A filming drone's rotor arm, a round tube 25 mm across, is clamped between two body plates 35 mm apart, and this part is the clamp's upper half; the rotors lift with up to 50 N, 238 mm outward of the clamp's middle. Measured from the tube's axis at that middle, with x outward, the top plate lies at z = 17.5 mm and the lower half ends just below z = 0, an upright M4 bolt passes at x = 8, and at x = ±20, y = ±15.7 M3 screws arrive from below up to z = 10 and from above down to z = 12 or 11.5. A wire liner's flange stands at x = −26, the plates end at x = 26 and y = ±21.5, and 800 caps are needed a year for outdoor use in dry weather.

The cap has to squeeze the tube, not close on the other half, so its split face stands 0.3 mm above the tube's axis. It fills the height up to the top plate and serves as a spacer there.

Taken about the inner screws, the lift pulls the outer two with 50 x 258/40 = 320 N, or 160 N each, which is little for M3. One thread runs through each corner and serves both screws: 9.7 mm engaged from below and at least 5.5 mm from above.

I mill it from 6061, from the split face first, so that the half bore and the threads share one set-up. Metal stays where the screws are, in 10 mm lugs at both ends. Between them the body narrows from 40 to 29 mm, and a 15 x 20 mm window opens the crown beside the bolt. Inner corners of 3.5 mm suit the cutter.

CAD program (CadQuery, mm):

```python
"""Root cap. x = 0 is the arm's first bend, 58 mm outward of the clamp's middle; z = 0 is the tube's axis."""

import cadquery as cq


def corners(x, y, at=(0, 0)):
    return [(at[0] + sx * x, at[1] + sy * y) for sy in (-1, 1) for sx in (-1, 1)]


TUBE_D = 25
SPLIT = 0.3  # each clamp half stands this far off the tube's middle, so that it squeezes
ROOT_X, ROOT_L, ROOT_W, ROOT_WAIST, ROOT_LUG = -58, 50, 40, 29, 10
ROOT_SCREWS = corners(20, 15.7, (ROOT_X, 0))
ROOT_WINDOW = (-65, 15, 20)  # middle, length, width
CROSS_BOLT_X, CROSS_BOLT_D = -50, 4.2
GAP = 35


def root_half(screw_hole):
    """Half of an arm's root connector, above the tube's axis."""
    a, b, w, waist = ROOT_X - ROOT_L / 2, ROOT_X + ROOT_L / 2, ROOT_W / 2, ROOT_WAIST / 2
    window = (
        cq.Workplane("XY")
        .box(ROOT_WINDOW[1], ROOT_WINDOW[2], 2 * GAP)
        .edges("|Z")
        .fillet(3.5)
        .translate((ROOT_WINDOW[0], 0, 0))
    )
    tube = cq.Workplane("YZ", origin=(a, 0, 0)).circle(TUBE_D / 2).extrude(ROOT_L)
    return (
        cq.Workplane("XY", origin=(0, 0, SPLIT))
        # one side of the outline; the lugs' 2 mm corners run straight into the waist's 3.5 mm ones
        .moveTo(a, 0)
        .lineTo(a, w - 2)
        .tangentArcPoint((2, 2))
        .lineTo(a + ROOT_LUG - 2, w)
        .tangentArcPoint((2, -2))
        .tangentArcPoint((3.5, -3.5))
        .lineTo(b - ROOT_LUG - 3.5, waist)
        .tangentArcPoint((3.5, 3.5))
        .tangentArcPoint((2, 2))
        .lineTo(b - 2, w)
        .tangentArcPoint((2, -2))
        .lineTo(b, 0)
        .close()
        .extrude(GAP / 2 - SPLIT)
        .mirror("XZ", union=True)
        .cut(window)
        .cut(tube)
        .cut(cq.Workplane("XY").pushPoints(ROOT_SCREWS).circle(screw_hole / 2).extrude(GAP))
        .cut(cq.Workplane("XY").center(CROSS_BOLT_X, 0).circle(CROSS_BOLT_D / 2).extrude(GAP))
    )


result = root_half(3)
```
